A current transformer sits around a live 690 V strap, while its leads go to electronics with a touchable USB port. The housing must hold the transformer's parts for potting and insulate them from the strap and the pole.

Depths are from the open mouth, heights from the strap's centre.

- Strap: 16 x 5 mm, passing right through.
- Measuring coil round the strap: 28 x 17 mm, 7 mm deep, with an opening of 19 x 8 mm.
- Iron core: 28 mm wide, 6 mm deep, its back at 15.4 mm, from height -8.5 to 21.1. Its window is 19 mm wide, from height -4 to 16.6.
- Coil on the core's upper leg: 17.8 mm wide, 20.5 high, reaching 23.4 mm deep, centred at height 18.8.
- Leads leave at the top, 18.4 mm deep.
- Room: 31.4 mm wide, 17.1 deep, from height -10.2 to 30.6. Above height 6.8 a space 20.9 mm wide goes 25.8 mm deep.
- 180,000 a year; flame-retardant.

Insulation without joints is the main demand, so cup and strap tunnel are one injection-moulded wall of flame-retarded polyamide. Everything enters through the mouth, and resin then fills the cup.

The cup is 31 mm wide and 16.9 mm deep. Only the coil needs more depth, so a bay 20.8 mm wide goes back to 25.1 mm there. The wall is 1.1 mm, which is what the room leaves around the 28 mm core with space for resin.

The tunnel is 16.2 x 5.2 mm at the mouth and opens slightly with the draft, so the strap slides through. Inside corners are rounded to keep the wall even. The square core would foul those curves, so four pads, 0.4 mm high, hold it off the floor and let resin flow behind it.

A 2.8 mm square opening in the top wall lets the leads out. With the mouth up for pouring it lies 18.4 mm below the rim, so the gaps round the leads must be sealed first, or the resin runs out.

CAD program (FreeCAD, mm):

```python
"""CT housing. Cup and tunnel are one wall; with the potting it shuts core and windings off from the pole, as reinforced insulation for the service port.

x runs across, y upward with the strap's centre at 17.5, and z is the depth from the mouth."""

import math

import FreeCAD as App
import Part
from FreeCAD import Vector

DRAFT = 0.5
PAD_Z = 15
LOAD_T = 5
NECK_W = 16
CT_Y = -46
CT_Z = 36.3
CORE_STACK = 6
CORE_LEG = 4.5
WINDOW_X = 9.5
COIL_BUILD = 6.5
CUP_X = 15.5
CUP_Y = -33.6
CUP_Z = (7.5, 48)
CUP_T = 1.1
LEAD_Y = -52
CORE_PAD = 0.4  # four pads hold the core off the housing's rounded corners


def block(x0, x1, y0, y1, z0, z1):
    """A box from z0 to z1; it narrows toward z1 by the draft."""
    d = (z1 - z0) * math.tan(math.radians(DRAFT))
    # a wedge narrows along its y, so its x, y, z are turned to y, z, x
    wedge = Part.makeWedge(y0, z0, x0, x0 + d, y0 + d, y1, z1, x1, x1 - d, y1 - d)
    return wedge.rotated(Vector(0, 0, 0), Vector(1, 1, 1), 120)


CORE_Z = (PAD_Z - 1.5 - CORE_LEG, CT_Z + CORE_LEG / 2)
CUP_DEEP = CUP_Y - CT_Y + CORE_STACK / 2 + CORE_PAD
STRAP_Y = PAD_Z + LOAD_T / 2


def round_strap(more, z):
    """The strap's outline at depth z, with more all round."""
    x, y = NECK_W / 2, LOAD_T / 2
    centres = [(x, y), (-x, y), (-x, -y), (x, -y)]
    arcs = [
        Part.makeCircle(more, Vector(cx, STRAP_Y + cy, z), Vector(0, 0, 1), 90 * i, 90 * i + 90)
        for i, (cx, cy) in enumerate(centres)
    ]
    edges = []
    for i, arc in enumerate(arcs):
        edges += [Part.makeLine(arcs[i - 1].Vertexes[-1].Point, arc.Vertexes[0].Point), arc]
    return Part.Wire(edges)


def cup(less):
    """The transformer's housing, or with less all round its room. Its z runs from the mouth toward the floor."""
    top, floor, bay_x, bay_y = CUP_Z[1] - less, CUP_DEEP + CUP_T - less, 10.4, 24.3

    # round the core, and a deeper bay for its coil
    core = block(less - CUP_X, CUP_X - less, CUP_Z[0] + less, top, 0, floor)
    bay = block(less - bay_x, bay_x - less, bay_y + less, top, 0, floor + COIL_BUILD + 1.7)
    shape = core.fuse(bay).removeSplitter()

    corners = [e for e in shape.Edges if e.BoundBox.ZLength > 5 and e.CenterOfMass.y < CT_Z]
    shape = shape.makeFillet(2 - less, corners)

    step = [
        e
        for e in shape.Edges
        if abs(e.CenterOfMass.z - floor) < 0.01 and abs(e.CenterOfMass.x) < bay_x and e.CenterOfMass.y > bay_y
    ]
    shape = shape.makeFillet(CUP_T / 2 + less, step)

    faces = [f for f in shape.Faces if f.BoundBox.ZLength < 0.01]
    faces.append(max(shape.Faces, key=lambda f: f.CenterOfMass.y))
    rims = [e for f in faces for e in f.Edges if e.CenterOfMass.z > 1]
    shape = shape.makeFillet(1.5 * CUP_T - less, rims)

    deep = CUP_DEEP + CUP_T
    wider = deep * math.tan(math.radians(DRAFT))
    strap = Part.makeLoft([round_strap(0.1 + less, 0), round_strap(0.1 + less + wider, deep)], True, True)
    shape = shape.cut(strap)

    if less:  # root of the tunnel, and the core's pads
        root = [
            e
            for e in shape.Edges
            if abs(e.CenterOfMass.z - floor) < 0.01 and abs(e.CenterOfMass.y - STRAP_Y) < LOAD_T
        ]
        shape = shape.makeFillet(CUP_T / 2, root)
        pad_r = 1 - CORE_PAD * math.tan(math.radians(30))
        for x in (-WINDOW_X - (CORE_LEG + 1) / 2, WINDOW_X + (CORE_LEG + 1) / 2):
            for y in (CORE_Z[0] + CORE_LEG / 2, CORE_Z[1] - CORE_LEG / 2):
                shape = shape.cut(Part.makeCone(1, pad_r, CORE_PAD, Vector(x, y, floor), Vector(0, 0, -1)))
    return shape


lead_slot = Part.makeBox(2.8, 2, 2.8, Vector(-1.4, CUP_Z[1] - 2, CUP_Y - LEAD_Y - 1.4))
housing = cup(0).cut(cup(CUP_T)).cut(lead_slot)

result = housing
Part.show(result)
```
